- Guards a servo's lead where it leaves the metal case, and keeps a pull on the lead from its solder joints.
- Datum: floor of a notch in the case's end wall. The wall is 1.3 mm thick at its middle; from 1.64 mm to each side its inner face rounds into the case's corners at 2.2 mm radius, and the wall thickens; the notch is 4.6 mm wide, flaring to 6 mm over the outer 0.7 mm.
- The notch is open at the top. A flat metal piece closes it 4.0 mm above the floor, over the outer 0.7 mm of the wall.
- Lead: three 1 mm cores side by side, centred 1.4 mm above the floor.
- Inside, live pins end 3.7 mm above the floor, 0.65 mm from the wall.
- Outside, nothing may stand proud: the case drops into a close opening.
- Grease is near. -15 to 70 °C.
- 10,000 a year.

The part must hold itself in the wall both ways, yet end flush outside. A flange 0.8 mm thick and 5.6 mm wide lies against the inner face and stops it coming out. Beside the notch it is cut back to follow the wall's 2.2 mm radius, which leaves it 0.7 mm thick at the notch's edges. A flat face would run into the wall's round corners, by 0.1 mm at the notch's edges and 0.33 mm at the flange's ends. The rubber widens to 5.6 mm in the notch's flare, which stops it going in.

The flange is 2.8 mm high and so stays 0.9 mm below the live pins. The web in the wall is 4.5 mm high in a 4.0 mm notch; the closing piece squeezes its outer half by 0.5 mm, which tightens it round the lead. The raised part is 0.1 mm thinner than the wall on each face, which gives the rubber somewhere to go.

The lead's slot is 3 mm wide but only 0.85 mm high for 1 mm cores, so it grips them. How much pull it holds has to be tested.

NBR stands grease. It is pressed in a two-plate mould, with a side core for the slot.

The part in CadQuery (millimetres):

```python
"""Grommet. A flange inside the case's end wall and a flare in its notch hold it. Origin: the middle of the notch's floor. Names that end in _Z are heights above the case's base."""

import cadquery as cq

LENGTH = 23
LOWER_SEAM_Z = 8.2
WALL = 0.7
LEDGE = 0.6  # the inner part of the end wall, which the closing piece leaves open
ROOM_R, ROOM_FLAT = 2.2, 1.64  # the round corners of the end wall's inner face, and how far from its middle they begin
SMALL_BREAK = 0.1
CORE_D = 1
LEAD_Z = 5.6
NOTCH_W, NOTCH_Z, NOTCH_FLARE = 4.6, 4.2, 0.7  # the lead leaves through the case's end wall
GROMMET_FLANGE, GROMMET_FLANGE_H = 0.8, 2.8  # it stays under the live pins
GROMMET_RIM, GROMMET_SQUEEZE = 0.5, 0.5  # the closing piece squeezes its web
LEAD_GRIP = 0.15  # the grommet's slot is narrower than the lead, and takes a pull off the solder joints
UP = (True, True, False)
END_WALL = WALL + LEDGE


def notch_edge():
    """One flank of the lead's notch, from inside the case out to the flared mouth: (x, y) points."""
    end, side = LENGTH / 2, NOTCH_W / 2
    return [(end - 2 * END_WALL, side), (end - NOTCH_FLARE, side), (end, side + NOTCH_FLARE)]


def notch_outline():
    return cq.Workplane("XY").polyline([(x, -y) for x, y in notch_edge()] + notch_edge()[::-1]).close()


def lead_slot():
    return cq.Workplane("YZ").center(0, LEAD_Z - NOTCH_Z).slot2D(3 * CORE_D, CORE_D - LEAD_GRIP)


height, middle = LOWER_SEAM_Z - NOTCH_Z, LENGTH / 2 - END_WALL / 2
flange_x = -(END_WALL + GROMMET_FLANGE) / 2

web = (
    notch_outline()
    .extrude(height)
    .translate((-middle, 0, 0))
    .intersect(cq.Workplane("XY").box(END_WALL, NOTCH_W + 2 * GROMMET_RIM, height, centered=UP))
)
flange = (
    cq.Workplane("XY")
    .center(flange_x, 0)
    .box(GROMMET_FLANGE, NOTCH_W + 2 * GROMMET_RIM, GROMMET_FLANGE_H, centered=UP)
)
grommet = web.union(flange).edges("|Z and <X").fillet(GROMMET_RIM)

# Beside the notch the flange follows the wall's round corners; cut after the fillet, for which its ends would be too short
room_corners = (
    cq.Workplane("XY")
    .pushPoints([(-END_WALL / 2 - ROOM_R, side * ROOM_FLAT) for side in (-1, 1)])
    .circle(ROOM_R)
    .extrude(GROMMET_FLANGE_H)
)
flange_ends = (
    cq.Workplane("XY")
    .pushPoints([(flange_x, side * (NOTCH_W / 2 + GROMMET_RIM)) for side in (-1, 1)])
    .rect(GROMMET_FLANGE, 2 * GROMMET_RIM)
    .extrude(GROMMET_FLANGE_H)
    .cut(room_corners)
)

result = (
    grommet.cut(flange_ends)
    .union(
        cq.Workplane("XY").box(END_WALL - 2 * SMALL_BREAK, NOTCH_W, height + GROMMET_SQUEEZE, centered=UP)
    )
    .cut(lead_slot().extrude(END_WALL + GROMMET_FLANGE, both=True))
)
```
